- A name plate for the side of a demonstration robot, read by visitors in the aisle.
- It lies on a painted sheet-metal wall with two upright flats: 100 mm wide, then 90 mm wide, turned 37° from each other. The outward corner between them has a 4 mm radius.
- Both flats end at further bends. The one at the far end of the 90 mm flat starts 2.3 mm before the corner line.
- Free height on the wall: 234 mm.
- No load but wiping and the odd knock. Indoors.
- The inside of the wall can't be reached once the robot is built.
- 20 a year.

Visitors should see one plate, not two, so it wraps round the corner. It is 1 mm 5052 sheet, laser-cut and bent once by 37°, with a 4 mm inside radius to match the wall's corner; a larger radius would bear on the corner and hold the flats off the wall, and a sharper one would leave a hollow behind the bend.

The plate is 190 mm high. It stops 4 mm short of the bend at one end and 3 mm short at the other, where the wall begins to curve 2.3 mm before its corner. So both flats lie fully on the wall and can be glued. Glue also suits a wall that can't be reached from behind, and leaves the face free of screw heads. Powder coating gives a ground for the lettering that stands wiping.

The model, in FreeCAD:

```python
"""Side placard."""

import math
import FreeCAD as App
import Part
from FreeCAD import Vector

BODY_LINE = [(110, -254), (190, -200), (190, 90), (250, 170), (250, 260), (190, 295)]
BODY_T = 2
PLACARD_T = 1
Y = Vector(0, 1, 0)
Z = Vector(0, 0, 1)


def folded(points, t, r):
    """Section of a bent sheet that lies t thick to the left of a line of points, with inside radius r."""
    ways = [(b - a).normalize() for a, b in zip(points, points[1:])]
    sides = []
    for gap in (0, t):
        at, edges = points[0] + Z.cross(ways[0]) * gap, []
        for corner, a, b in zip(points[1:], ways, ways[1:]):
            turn = math.atan2(a.cross(b).z, a.dot(b))
            radius = r + t if turn > 0 else -r
            centre = corner - a * abs(radius * math.tan(turn / 2)) + Z.cross(a) * radius
            arc = [centre - Z.cross(w) * (radius - gap) for w in (a, (a + b).normalize(), b)]
            edges += [Part.LineSegment(at, arc[0]).toShape(), Part.Arc(*arc).toShape()]
            at = arc[2]
        edges.append(Part.LineSegment(at, points[-1] + Z.cross(ways[-1]) * gap).toShape())
        sides.append(edges)
    first, last = [
        Part.LineSegment(p, p + Z.cross(w) * t).toShape()
        for p, w in ((points[0], ways[0]), (points[-1], ways[-1]))
    ]
    return Part.Face(Part.Wire(sides[0] + [last] + sides[1][::-1] + [first]))


start, corner, end = [Vector(-x, y, 0) for x, y in BODY_LINE[2:5]]
section = folded([start + (corner - start) * 0.04, corner, end - Y * 3], PLACARD_T, 2 * BODY_T)

result = section.extrude(Z * 190)
Part.show(result)
```
